- Holds a downward-looking camera in a survey drone, and lifts out upward with it.
- Datum: lens axis, and the top of the bay's floor.
- Camera: foot 63 mm square; lens 44 mm in diameter, pointing down; four M3 threads, 4 mm deep, on a 54 mm square.
- Supports: four M3-tapped pillars, 10 mm high, 78 mm apart across and 56 mm fore and aft.
- In the way of lifting: screw heads that reach in to 39.7 mm either side of the axis, between 1 and 19 mm behind it; and a wing tube whose front face is 34 mm behind it.
- Payload up to 1.5 kg at 3 g, which is 44 N.
- Crews may order versions for other cameras.
- 200 a year.

Other cameras will need other hole patterns, so I want a part that changes with a drawing and no tool: 3 mm plywood, cut by laser.

The plate is 88 x 66 mm, which leaves 3.4 mm of wood outside the pillar holes. Its rear edge, 33 mm from the axis, passes the wing tube by 1 mm. At full width it would catch the screw heads on the way up. So I cut the sides in to a waist of 74 mm over 44 mm of length, which clears the heads by 2.7 mm.

Each corner becomes a lug 11 mm wide round its pillar hole. Even with the full 12 mm from camera screw to pillar as lever, 11 N gives only about 11 MPa beside the hole. The face grain must run along the 88 mm, and the drawing has to say so: thin three-ply birch bears about 66 MPa along its face grain but only about 11 across it, which would leave no margin. The lens passes a 46 mm hole with 1 mm all round, and all eight screw holes are 3.2 mm.

CAD program (FreeCAD, mm):

```python
"""Payload tray. Cut to suit the camera. It lifts out with it, past the heads of the long wing screws.
z = 0 is its underside, which lies on the pillars, 10 mm above the floor."""

import FreeCAD as App
import Part
from FreeCAD import Vector

PLY = 3
PAYLOAD_TRAY, PAYLOAD_WAIST, PAYLOAD_PILLARS = (88, 66), 74, (78, 56)  # outline, width at the waist, spacing of the pillars
CAMERA_SCREWS = 54
LENS_D = 44


def rounded_plate(length, width, radius, x=0):
    """A plate centred on (x, 0), with its upright edges rounded."""
    plate = Part.makeBox(length, width, PLY, Vector(x - length / 2, -width / 2, 0))
    return plate.makeFillet(radius, [e for e in plate.Edges if e.BoundBox.ZLength > PLY / 2])


tray = rounded_plate(*PAYLOAD_TRAY, 5)
cuts = [rounded_plate(20, PAYLOAD_PILLARS[1] - 12, 4, side * (PAYLOAD_WAIST + 20) / 2) for side in (-1, 1)]
cuts.append(Part.makeCylinder(LENS_D / 2 + 1, PLY))
for pattern in ((CAMERA_SCREWS, CAMERA_SCREWS), PAYLOAD_PILLARS):
    for x in (-pattern[0] / 2, pattern[0] / 2):
        for y in (-pattern[1] / 2, pattern[1] / 2):
            cuts.append(Part.makeCylinder(1.6, PLY, Vector(x, y, 0)))

result = tray.cut(cuts)
Part.show(result)
```
